The mains cord of a household dock needs strain relief inside the housing, so that a pull never reaches the terminals. The housing gives the lower half; this part closes it from above. Heights are from the cord's axis.

- Cord: round, 5.6 mm in diameter, running straight between two screw bosses.
- Bosses: 12.4 mm apart, 6.2 mm in diameter, tops at +2.3 mm, with pilot holes for 2.9 mm thread-forming screws.
- Saddle under the cord: top at -2.3 mm.
- A pull of 60 N on the cord must not shift it.
- It lies beside 230 V parts, indoors and dry.
- 60,000 a year, fitted with an ordinary driver.

Seated on the bosses, a flat bar leaves 4.6 mm for a 5.6 mm cord, so the cord is squeezed by 1 mm. The bosses set that squeeze, however hard the screws are driven. The bar needs no shape of its own toward the cord.

To hold 60 N by friction on two faces, at a coefficient of 0.3, the clamp must press with 100 N. Over a span of 12.4 mm that bends the bar with 310 N mm. A section of 7 x 3 mm has a modulus of 10.5 mm³, so the stress is 30 MPa. ABS carries that for a short while, but the squeeze lasts for years, and for that some 12 MPa is the limit. So a bar of 3 mm is too thin: it is stressed two and a half times too high, and may creep or crack until the cord slips. This one is 5 mm thick, which gives a modulus of 29 mm³ and a stress of 11 MPa. Its screws are 13 mm long and reach 8 mm into the bosses; 9.5 mm ones would reach only 4.5 mm. The pull is still to be tested.

I mould it in a flame-retardant grade because of the mains beside it. At 5 mm it cools slowly and its faces may sink slightly, which matters little against a squeeze of 1 mm. The ends are round about two 3.3 mm holes, 19.4 mm overall. Both faces are alike, so it can't be fitted the wrong way up.

The part in CadQuery (millimetres):

```python
"""Cord clamp. z = 0 is its underside, 2.3 above the cord's axis; x and y are from the dock's upright axis, and the cord runs along y."""

import cadquery as cq

BIG = 2.9  # thread-forming screws
CLEAR = {BIG: 3.3}
CORD_CLAMP = (29, 56, 30)
CORD_SCREWS = [(CORD_CLAMP[0] + s * 6.2, CORD_CLAMP[1]) for s in (1, -1)]

bar = (
    cq.Workplane("XY")
    .pushPoints([CORD_CLAMP[:2]])
    .slot2D(2 * 6.2 + 7, 7)
    .pushPoints(CORD_SCREWS)
    .circle(CLEAR[BIG] / 2)
    .extrude(5)  # thick enough to bear the cord's squeeze for years
)

result = bar
```
